A cabinet door must lift away after its hinge pins are drawn, using only simple hand tools. Design the pin.

It passes through two lugs with 6.0 mm bores. Their outer faces are 99.5 mm apart at the pin, and the inner faces 89.2 mm. Between them turns the door's half of the hinge, 86 mm long with a 6.1 mm bore at each end. The pin goes in lengthwise, sometimes from above and sometimes from below, while someone holds the door roughly in line. It must not work out in either position.

Side load is 27 N from a 5 kg door. There is steam, grease and detergent, with no regular oiling. At least 10 mm is free beyond each lug once the pin is home. Requirement: 10,000 a year.

Since the pin may go in from below, gravity cannot be trusted to keep it. It needs a stop at both ends, one of them removable.

One end has a 9 mm head, 2 mm thick. Near the other a groove, 5 mm in diameter and 0.75 mm wide, takes a standard 0.7 mm E-clip. The groove starts 99.8 mm under the head, 0.3 mm beyond the far lug, so the clip has room to snap on.

The shank is 5.9 mm in diameter, a slip fit in the 6.0 mm lugs, and can be drawn by hand. It is 105 mm long. The last 3 mm taper to 4 mm, so the pin finds the next bore when the door hangs slightly out of line.

The 27 N load is small for a 6 mm pin; corrosion decides the material. It is cold headed from 304 stainless wire, with the groove rolled, which wastes almost no metal.

CAD program (CadQuery, mm):

```python
"""Hinge pin."""

from math import radians, tan
import cadquery as cq

HINGE_L = 100
PIN_D = 6
PIN_Y = 35
PIN_PLAY, PIN_L, PIN_HEAD, PIN_HEAD_T, POINT_D, POINT_L = 0.1, 105, 9, 2, 4, 3
E_CLIP_D = 5
E_CLIP_T = 0.7
DRAFT = 1
PIN_SEAT = HINGE_L / 2 - (PIN_Y - PIN_HEAD / 2) * tan(radians(DRAFT / 2))  # the head lies on a lug
PIN_GROOVE = (-2 * PIN_SEAT - 0.35 - E_CLIP_T, -2 * PIN_SEAT - 0.3)

r = (PIN_D - PIN_PLAY) / 2
result = (
    cq.Workplane("XZ")
    .polyline([
        (0, PIN_HEAD_T),
        (PIN_HEAD / 2, PIN_HEAD_T),
        (PIN_HEAD / 2, 0),
        (r, 0),
        (r, PIN_GROOVE[1]),
        (E_CLIP_D / 2, PIN_GROOVE[1]),
        (E_CLIP_D / 2, PIN_GROOVE[0]),
        (r, PIN_GROOVE[0]),
        (r, -PIN_L + POINT_L),
        (POINT_D / 2, -PIN_L),
        (0, -PIN_L),
    ])
    .close()
    .revolve(360, (0, 0, 0), (0, 1, 0))
)
```
